A small racing quadcopter needs a cover over its electronics that also carries its tilting camera. From a datum on the ground at the craft's middle (z up, nose to -y), three posts with 2.4 mm tips and 0.9 mm pilot holes end at z 25.4, at x ±18.0 and at y 18.0; the cover must press on a warm transmitter board around them, whose top is at z 24.7 with the silicone dampers under it squeezed by 0.4 mm. The camera's housing pivots about y -10.4, z 31.1 on 4.6 mm bosses whose faces are 18.4 mm apart, clamped by M2 screws from outside, and a 1.4 mm aerial lead rises from y 4.2, z 26, leaning aft at 50 degrees above level; 40 mm propellers turn at x and y ±26.5, a thumb may press the roof with 20 N, crashes are routine, and 30,000 are made a year.

PP suits a thin shell that must flex in a crash, and the volume pays for an injection mould. The skin is 0.8 mm.

Two wings reach out to the side posts and a tail covers the rear one, so the plan stays between the propellers. At each post a well takes the screw head. Below its floor, a 2.5 mm socket centres on the post, and the well's underside presses on the board. The socket is 0.7 mm deep, just as far as the post stands above the board, so the post stops the cover and the squeezed dampers keep the board pressed against it.

Two cheeks, 1.0 mm thick at the pivot, leave 0.1 mm beside each boss. They are thin enough for the screws to draw them in, and that friction holds the camera. A hollowed rib inside each cheek carries the boss while the screws go in.

Windows in wings, roof and tail let heat out. They are formed where the mould halves meet, so only the pivot holes need side pins. The aerial leaves through a 3.9 x 3.4 mm slot with a funnel below, which lets the lead lean aside while the rear screw is driven.

CAD program (CadQuery, mm):

```python
"""Canopy."""

import math
import cadquery as cq

BOARD_PITCH = 25.5              # whoop mounting square, turned 45 degrees
POST = BOARD_PITCH / math.sqrt(2)
DRAFT = 0.7
LEAN = math.tan(math.radians(DRAFT))
SHUT_OFF = 3                    # the lean of edges along which the halves of a mould shut on each other
SHUT = math.tan(math.radians(SHUT_OFF))
PIVOT_Y, PIVOT_Z = -10.4, 31.1
SPIGOT_TOP, SPIGOT_HOLE = 25.4, 2.5     # three posts go on through the transmitter into the canopy, and locate both
WELLS = [(POST, 0), (-POST, 0), (0, POST)]
SKIRT_Z, SHOULDER, SKIN = 23.9, 27.3, 0.8
CANOPY = [
    (SKIRT_Z, (9.4, -12.9), (11.4, -10.2), (15.8, -6.7), (22.6, -5.2), (23.4, 4.8), (15.6, 7.6), (8.9, 12.9), (6.0, 19.5), (4.8, 28)),
    (SHOULDER, (9.2, -12.7), (11.2, -9.9), (15.5, -6.4), (22.4, -4.8), (23.1, 4.4), (15.3, 7.3), (8.7, 12.7), (5.8, 19.4), (4.6, 28)),
    (29.2, (8.7, -12.3), (10.7, -9.3), (14.6, -5.9), (20.5, -3.3), (20.8, 3.1), (14.3, 7.0), (8.4, 12.3), (5.7, 19.3), (4.5, 28)),
    (31.2, (8.1, -11.4), (9.9, -8.5), (12.8, -5.5), (16.9, -2.9), (17.0, 2.9), (12.4, 7.0), (7.8, 11.9), (5.6, 19.2), (4.4, 28)),
    (33.2, (7.2, -10), (8.8, -7.5), (10.6, -5.3), (13.1, -3.0), (13.1, 3.3), (10.1, 7.2), (7.0, 11.7), (5.5, 19.1), (4.3, 28)),
    (35.2, (6, -8), (7.1, -6.2), (8.3, -4.6), (9.7, -2.7), (9.7, 3.9), (8.1, 7.5), (6.4, 11.8), (5.4, 19), (4.2, 28)),
    (37.6, (4.6, -6.6), (5.5, -5.3), (6.3, -4), (7.1, -2.4), (7.1, 4.3), (6.6, 7.8), (6.0, 12), (5.25, 19), (4.05, 28)),
    (41.4, (3.5, -6), (4.2, -5), (5, -3.8), (5.8, -2.2), (5.8, 4.5), (5.7, 8), (5.5, 12), (5.0, 19), (3.8, 28)),
]
WING_CORNER = 1.1
TAIL_END = 26.2
ROOF_LINE = [(-16, 40.6), (2.7, 39.9), (8.7, 38.9), (13.3, 37.6), (16.3, 35), (20.4, 33.1), (24.4, 31), (25.5, 29.9), (TAIL_END - 0.2, 28.2)]
ROOF_CROWN = 6                  # the roof's arc drops this far at 24 to each side
CHEEK_X, CHEEK_T = 9.3, 1.0     # at the pivot's height
CHEEK_SIDE, CHEEK_CORNER = [(-13.2, SKIRT_Z), (-12.7, 32.9), (-5.4, 34), (-2, 34), (-2, SKIRT_Z)], 1.5
CRADLE_X, CRADLE_W = 8.45, 3.2  # a seat inside each cheek holds the pod's boss at the pivot
OPENING = [(CHEEK_X, -18), (CHEEK_X, 0.5), (7.7, 2.7), (5.7, 2.7)]
VISOR_Y = -0.3
REAR_ARCH = [(5.8, 21.5), (7.4, 26.5), (17.3, 26.5), (21.2, 21.5)]
FRONT_ARCH = [(-4.7, 23), (-6.2, 26.2), (-7.2, 25.9), (-9.6, 24.6), (-10.6, 23)]
SILL_Z = 27.9
WING_WINDOWS = [[(11.2, -5.6), (14.3, -4.2), (15.2, -5.9), (12.4, -7.9)], [(16.2, -3.7), (19.2, -2.8), (19.6, -4.1), (16.6, -5.2)],
                [(17.6, 3.5), (21, 2.4), (21.4, 3.8), (18, 5.2)], [(10.1, 8.0), (16.1, 4.0), (16.9, 5.7), (11.6, 9.4)],
                [(6.9, 12.2), (9.1, 8.8), (10.7, 10.1), (8.2, 13.1)]]
ROOF_EYE = [(1.1, 2.6), (4.8, 3.4), (5, 7), (4.6, 10.6), (1.1, 6.6)]
TAIL_SLOT = [(3.2, 12.6), (4.9, 12.6), (4.1, 24.2), (2.8, 24.2)]
WELL_D, WELL_Z, WELL_FLOOR, SCREW_HOLE = 4.2, 24.7, 26.2, 1.4
GUTTER_W, GUTTER_Z = 3.6, 28
SCOOP_Y, SCOOP_D, SCOOP_Z = 12.6, 4.6, 35.6
ANTENNA_SLOT = (3.9, 3.4)       # the coaxial lead leans aside in it while the rear screw is driven
SPINE_RIB = [(6.2, 6.2), (12.6, 3.4), (12.9, 4.1), (6.2, 7.3)]
PIVOT_HOLE = 2.1
BOSS_D = 4.6


def inset(points, by):
    """An open anticlockwise run of points, moved inward."""
    line = [cq.Vector(*p) for p in points]
    normals = [cq.Vector(0, 0, 1).cross((b - a).normalized()) for a, b in zip(line, line[1:])]
    moved = [p + (m + n) * (by / (1 + m.dot(n))) for p, m, n in zip(line, [normals[0], *normals], [*normals, normals[-1]])]
    return [(p.x, p.y) for p in moved]


def drafted_box(x0, x1, y0, y1, z0, z1, opening, lean_x=LEAN, lean_y=LEAN):
    """A block that has these sizes at z0, and widens (1) or narrows (-1) toward z1."""
    grow = 2 * opening * abs(z1 - z0)
    return (
        cq.Workplane("XY", origin=((x0 + x1) / 2, (y0 + y1) / 2, z0))
        .rect(x1 - x0, y1 - y0)
        .workplane(offset=z1 - z0)
        .rect(x1 - x0 + grow * lean_x, y1 - y0 + grow * lean_y)
        .loft(ruled=True)
    )


def turned(profile):
    """A round part from its half section, as (radius, height) points."""
    return cq.Workplane("XZ").polyline(profile).close().revolve(360, (0, 0), (0, 1))


def pole_curve(poles):
    """The uniform cubic B-spline of these poles, drawn through its knots."""
    knots = [
        poles[0],
        poles[1] * (1 / 4) + poles[2] * (7 / 12) + poles[3] * (1 / 6),
        *[(a + b * 4 + c) * (1 / 6) for a, b, c in zip(poles[2:-4], poles[3:-3], poles[4:-2])],
        poles[-4] * (1 / 6) + poles[-3] * (7 / 12) + poles[-2] * (1 / 4),
        poles[-1],
    ]
    return cq.Edge.makeSpline(
        knots,
        tangents=[(poles[1] - poles[0]) * 3, (poles[-1] - poles[-2]) * 3],
        parameters=[float(k) for k in range(len(knots))],
        scale=False,
    )


def canopy_section(row, wall, z):
    """The canopy's plan at one height: a smooth curve on each side, its wing tip softly cornered."""
    plan, poles = [cq.Vector(x, y, z) for x, y in inset(row[1:], wall)], []
    for k, p in enumerate(plan):
        if k in (3, 4):
            poles += [p + (plan[k - 1] - p).normalized() * WING_CORNER, p, p + (plan[k + 1] - p).normalized() * WING_CORNER]
        else:
            poles.append(p)
    others = [cq.Vector(-p.x, p.y, p.z) for p in reversed(poles)]
    return cq.Wire.assembleEdges([
        pole_curve(poles),
        cq.Edge.makeLine(poles[-1], others[0]),
        pole_curve(others),
        cq.Edge.makeLine(others[-1], poles[0]),
    ])


def canopy_body(wall=0.0):
    """The canopy as a solid; with a wall, the room inside it."""
    drop = 0.75 * wall
    line = inset([(TAIL_END, SKIRT_Z), *ROOF_LINE[::-1]], wall * 1.05)
    skirt = cq.Solid.makeLoft(
        [canopy_section(CANOPY[0], wall, SKIRT_Z - bool(wall)), canopy_section(CANOPY[1], wall, SHOULDER - drop)], True)
    shell = cq.Solid.makeLoft([canopy_section(row, wall, row[0] - drop) for row in CANOPY[1:]])
    side = [(line[0][0] + 0.15, 20), *line[1:], (line[-1][0], 20)]
    roof = cq.Solid.makeLoft([
        cq.Wire.makePolygon([cq.Vector(x, y, z - ROOF_CROWN * bool(x)) for y, z in side], close=True)
        for x in (-24, 0, 24)
    ])
    return cq.Workplane(obj=skirt).union(cq.Workplane(obj=shell)).intersect(cq.Workplane(obj=roof))


def cheek():
    """The port cheek, which carries the camera's pivot."""
    side = (
        cq.Workplane("YZ")
        .polyline(CHEEK_SIDE).close()
        .extrude(2 * CHEEK_X)
        .edges(cq.selectors.NearestToPointSelector((CHEEK_X, *CHEEK_SIDE[1])))
        .fillet(CHEEK_CORNER)
    )
    return drafted_box(CHEEK_X - 1, CHEEK_X + CHEEK_T + LEAN * (PIVOT_Z - SKIRT_Z), -16, 0, SKIRT_Z, 36, -1).intersect(side)


def pod_opening():
    """The fork between the cheeks, which ends in the visor."""
    sections = []
    for z in (SKIRT_Z, 42):
        grow = LEAN * (z - PIVOT_Z)
        half = [(x + grow, y + grow) for x, y in OPENING]
        other = [(-x, y) for x, y in half]
        sections.append(
            cq.Workplane("XY", origin=(0, 0, z))
            .moveTo(*half[-1])
            .threePointArc((0, VISOR_Y + grow), other[-1])
            .polyline([*other[::-1], *half[:-1]])
            .close()
            .val()
        )
    return cq.Workplane(obj=cq.Solid.makeLoft(sections, True))


def cradle_bay():
    """The front of the pod's opening, back to the leaning rear faces of the cradles."""
    rear = PIVOT_Y + CRADLE_W / 2 - SHUT * (PIVOT_Z - SKIRT_Z)
    return pod_opening().intersect(drafted_box(-2 * CHEEK_X, 2 * CHEEK_X, -20, rear, SKIRT_Z, 42, 1, lean_y=SHUT))


def cradles():
    """A rib inside each cheek, hollowed on top for the pod's boss."""
    boss = cq.Workplane("YZ", origin=(CHEEK_X, PIVOT_Y, PIVOT_Z)).circle(BOSS_D / 2 + 0.03).extrude(2, both=True)
    return (
        drafted_box(CRADLE_X, CHEEK_X + 1, PIVOT_Y - CRADLE_W / 2, PIVOT_Y + CRADLE_W / 2, PIVOT_Z, SKIRT_Z, 1)
        .cut(boss)
        .mirror("YZ", (0, 0, 0), union=True)
        .intersect(cradle_bay())
    )


def canopy_hull():
    """The outside: body, cheeks, and a rib down each side of the turret."""
    body = canopy_body()
    spine = (
        cq.Workplane("XY", origin=(0, 0, SHOULDER + 2))
        .polyline(SPINE_RIB).close()
        .extrude(9)
        .mirror("YZ", (0, 0, 0), union=True)
        .intersect(body.translate((0, 0, 0.4)))
    )
    return body.union(cheek()).union(cheek().mirror("YZ", (0, 0, 0))).union(spine)


def canopy_bosses():
    """What stands inside the shell: three screw wells with sockets for the posts, the gutter, and the antenna's scoop with its funnel."""
    part = drafted_box(-GUTTER_W / 2 - SKIN, GUTTER_W / 2 + SKIN, POST, TAIL_END + 2, GUTTER_Z - SKIN, 40, 1)
    well = turned([(0, WELL_Z), (WELL_D / 2 + SKIN - 0.1, WELL_Z), (WELL_D / 2 + SKIN + 0.1, WELL_Z + 15), (0, WELL_Z + 15)])
    for x, y in WELLS:
        part = part.union(well.translate((x, y, 0)))
    z = SCOOP_Z - SKIN
    scoop = turned([(0, z), (SCOOP_D / 2 + SKIN - 0.2, z), (SCOOP_D / 2 + SKIN, z + 6), (0, z + 6)])
    funnel = turned([(0, z), (SCOOP_D / 2, z), (ANTENNA_SLOT[1] / 2 - 0.1, z + 0.5), (0, z + 0.5)])
    part = part.union(scoop.translate((0, SCOOP_Y, 0))).cut(funnel.translate((0, SCOOP_Y, 0)))
    socket = turned([(0, WELL_Z), (SPIGOT_HOLE / 2 + 0.3, WELL_Z), (SPIGOT_HOLE / 2, WELL_Z + 0.3), (SPIGOT_HOLE / 2, SPIGOT_TOP), (0, SPIGOT_TOP)])
    for x, y in WELLS:
        part = part.cut(socket.translate((x, y, 0)))
    return part


def canopy_openings():
    """All that is sunk in from above: the pod's opening, windows, wells, gutter and antenna hole."""
    part = pod_opening().cut(cradles())
    for sill, outlines, radius in ((SILL_Z, WING_WINDOWS, 0.4), (SILL_Z + 2, [TAIL_SLOT], 0.4), (SCOOP_Z + 0.6, [ROOF_EYE], 0.7)):
        for outline in outlines:
            window = (
                cq.Workplane("XY", origin=(0, 0, sill))
                .polyline(outline).close()
                .extrude(42 - sill)
                .edges("|Z").fillet(radius)
            )
            part = part.union(window).union(window.mirror("YZ", (0, 0, 0)))
    well = turned([(0, SPIGOT_TOP), (SCREW_HOLE / 2, SPIGOT_TOP), (SCREW_HOLE / 2, WELL_FLOOR),
                   (WELL_D / 2 - 0.05, WELL_FLOOR), (WELL_D / 2 + 0.15, 42), (0, 42)])
    for x, y in WELLS:
        part = part.union(well.translate((x, y, 0)))
    part = part.union(drafted_box(-GUTTER_W / 2, GUTTER_W / 2, POST, TAIL_END + 2, GUTTER_Z, 42, 1))
    scoop = turned([(0, SCOOP_Z), (SCOOP_D / 2 - 0.2, SCOOP_Z), (SCOOP_D / 2, 42), (0, 42)])
    slot = cq.Workplane("XY", origin=(0, SCOOP_Y, SCOOP_Z - SKIN - 0.2)).slot2D(*ANTENNA_SLOT, 90).extrude(SKIN + 0.4)
    return part.union(scoop.translate((0, SCOOP_Y, 0))).union(slot)


def canopy_arches():
    """The arches in the skirt, for air and wires."""
    rear = cq.Workplane("YZ").polyline(REAR_ARCH).close().extrude(26, both=True).edges("|X").fillet(1.3)
    front = cq.Workplane("YZ").polyline(FRONT_ARCH).close().extrude(26, both=True)
    return rear.union(front)


def pivot_pin(start, length):
    return cq.Workplane("YZ", origin=(start, PIVOT_Y, PIVOT_Z)).circle(PIVOT_HOLE / 2).extrude(length)


def canopy_room():
    """The hollow under the shell with the arches, less what hangs in it."""
    return canopy_body(SKIN).cut(cradles()).union(canopy_arches()).cut(canopy_bosses())


result = canopy_hull().cut(canopy_room()).cut(canopy_openings()).cut(pivot_pin(-12, 24))
```
